Four earth conductors have to be joined on one conductor bar. Please design that bar; we build 3,000 a year, for indoor use.

From its left end, two insulating posts support it at 15 and 190 mm, each with a 25 mm seat and an M10 bolt from above. Between them go four M10 studs, put in from below and clamped by nuts, for cable lugs with palms up to 34 mm wide. A flat copper link, 50 mm wide, is clamped on top of the first 30 mm by the bolt at 15 mm, and needs full flat contact there.

A fault sends 25 kA through it for one second, possibly from the farthest stud; no section may warm by more than 70 K. A cable may pull any stud with 500 N, straight away from the posts. The whole product has to stay under 3 kg, so don't be generous with metal.

The fault sets the section, at a stud hole. Drawn ETP copper of 50 × 6 mm keeps (50 − 11) × 6 = 234 mm² there: 107 A/mm² and, as copper's resistance rises with its heat, about 64 K in one second from 20 °C, or 69 K from 40 °C. At 5 mm thick it would reach 97 K even from 20 °C.

The six holes are equal, 11 mm for M10, at 35 mm pitch from 15 to 190 mm. The outer two meet the posts and the inner four take studs, with 1 mm between the widest palms. The bar ends 15 mm past the last hole, at 205 mm.

500 N on an inner stud bends the 175 mm span with 500 × 70 × 105/175 = 21 Nm, or 90 N/mm² at the hole. Drawn copper bears that without a third support.

One punch makes every hole, and the bar is cropped to length and deburred. The 50 mm width matches the link, and the flat top gives it full contact.

CAD program (CadQuery, mm):

```python
"""Main bar."""

import cadquery as cq

HOLE_D = 11  # ISO 273 medium clearance
BAR_W, BAR_T = 50, 6
BAR_EDGE_R = 0.4
WAYS = 4
PITCH = 35  # for lug palms up to 34 wide, 150 mm2
END_MARGIN = 15
MAIN_HOLES = [END_MARGIN + i * PITCH for i in range(WAYS + 2)]
MAIN_L = MAIN_HOLES[-1] + END_MARGIN


def cropped_flat(start, length):
    """A length of the drawn copper; the shear rolls its ends over."""
    return (
        cq.Workplane("XY", origin=(start, 0, 0))
        .box(length, BAR_W, BAR_T, centered=(False, True, False))
        .edges("#Z")
        .fillet(BAR_EDGE_R)
    )


length = MAIN_L
holes = MAIN_HOLES

bar = (
    cropped_flat(0, length)
    .faces(">Z")
    .workplane(origin=(0, 0, BAR_T))
    .pushPoints([(x, 0) for x in holes])
    .hole(HOLE_D)
)

result = bar
```
